Design the crank that steps the tap changer's ten-slot Geneva wheel by 36° and locks it in between. Springs throw it with up to 25 Nm.

Heights count from the wheel's lower face. The wheel is 12 mm thick and 119.2 mm in radius, its axis 125 mm from the crank's. Its locking hollows have a 26.25 mm radius about the crank's axis. The roller, 16 mm across and 13.8 mm long, hangs on a 10 mm shoulder screw with an M8 thread, the shoulder ending at 14 mm.

The crank shaft is 20 mm thick, comes from above and ends at 14 mm. A 6 mm pin, 45 mm long, crosses it at 22 mm, square to the roller's direction. Above, a shim leaves room up to 29.3 mm. A gear limits the swing to 65 mm radius, and the wall of the housing to 60 mm. It all runs in oil at up to 90 °C. Annual quantity 300.

Arm and locking drum are milled from one piece of 42CrMo4, for shock at the roller and wear at the drum.

The roller sits at 125 x sin 18° = 38.6 mm. At that radius it enters each slot along the slot's own direction, so apart from the slot's 0.7 mm of play the wheel starts without a knock.

The drum is 52 mm across, 0.25 mm smaller in radius than the hollows, and 14 mm high. While the wheel turns, its rim passes 5.8 mm from the crank's axis. So the drum is cut away to 1.5 mm clear of the rim, which leaves about 211° of locking arc and opens the shaft bore on that side.

Only the arm above can therefore grip the shaft. It is 15.3 mm thick, 2 mm above the wheel and 54 mm wide at the bore. The pin takes the torque: 25 Nm / 20 mm = 1,250 N on each shear face, 44 MPa. The arm's section at the pin hole sees about 6 MPa.

The model, in build123d:

```python
"""Geneva crank. Here z = 0 lies 43 mm above the wheel's lower face."""

from math import cos, hypot, radians, sin
from build123d import *

CUT = Mode.SUBTRACT
STEP = 36
PLATE_T = 12.7
CRANK_R = 125
GENEVA_Z = -43
GENEVA_T = 12
GENEVA_ROLLER_D = 16
LOCK_R = 26
GENEVA_ARM, GENEVA_PIN_Z = CRANK_R * sin(radians(STEP / 2)), -21
GENEVA_R = hypot(CRANK_R * cos(radians(STEP / 2)), GENEVA_ROLLER_D / 2)


def polar(r, angle, z=0):
    return Rot(0, 0, angle) * Pos(r, 0, z)


def radial(r, angle, z=0):
    """A place whose z points away from the axis and whose x points down."""
    return polar(r, angle, z) * Rot(0, 90, 0)


def on(points, z):
    return [Pos(x, y, z) for x, y in points]


def outline(points):
    """A polygon; a third number rounds that corner."""
    with BuildSketch() as sketch:
        Polygon(*[p[:2] for p in points], align=None)
        for u, v, radius in [p for p in points if len(p) == 3]:
            fillet(sketch.vertices().sort_by_distance((u, v, 0))[0], radius)
    return sketch.sketch


def turned(points, mode=Mode.ADD, at=Pos()):
    """Revolves a section of (r, z) about the z axis of a place."""
    revolve(at * (Plane.XZ * outline(points)), Axis.Z.located(at), mode=mode)


def slab(sketch, z0, z1, mode=Mode.ADD, at=Pos(), taper=0):
    way = Plane(at).z_dir * (1 if z1 > z0 else -1)
    faces = [f if f.normal_at().dot(way) > 0 else -f for f in (at * Pos(0, 0, z0) * sketch).faces()]
    extrude(faces, abs(z1 - z0), taper=taper, mode=mode)


def tube(outer, bore, z0, z1, mode=Mode.ADD, at=Pos()):
    turned([(bore / 2, z0), (outer / 2, z0), (outer / 2, z1), (bore / 2, z1)], mode, at)


def sunk(places, points):
    tool = Solid.revolve((Plane.XZ * outline(points)).face(), 360, Axis.Z)
    add([place * tool for place in places], mode=CUT)


def drilled(places, d, depth, point=False):
    sunk(places, [(0, 0), (d / 2, 0), (d / 2, -depth), (0, -depth - 0.3 * d * point)])


arm, top = GENEVA_Z + GENEVA_T + 2, -PLATE_T - 1
with BuildPart() as p:
    tube(2 * LOCK_R, 0, GENEVA_Z, arm)
    tube(2 * GENEVA_R + 3, 0, GENEVA_Z, arm, CUT, Pos(CRANK_R, 0))
    slab(outline([(-28, -27, 20), (12, -27, 20), (GENEVA_ARM + 11, -9, 8), (GENEVA_ARM + 11, 9, 8), (12, 27, 20), (-28, 27, 20)]), arm, top)
    drilled(on([(0, 0)], top), 20, 30)
    drilled(on([(GENEVA_ARM, 0)], top), 8, top - arm)
    drilled([radial(27, 90, GENEVA_PIN_Z)], 6, 54)

result = p.part
```
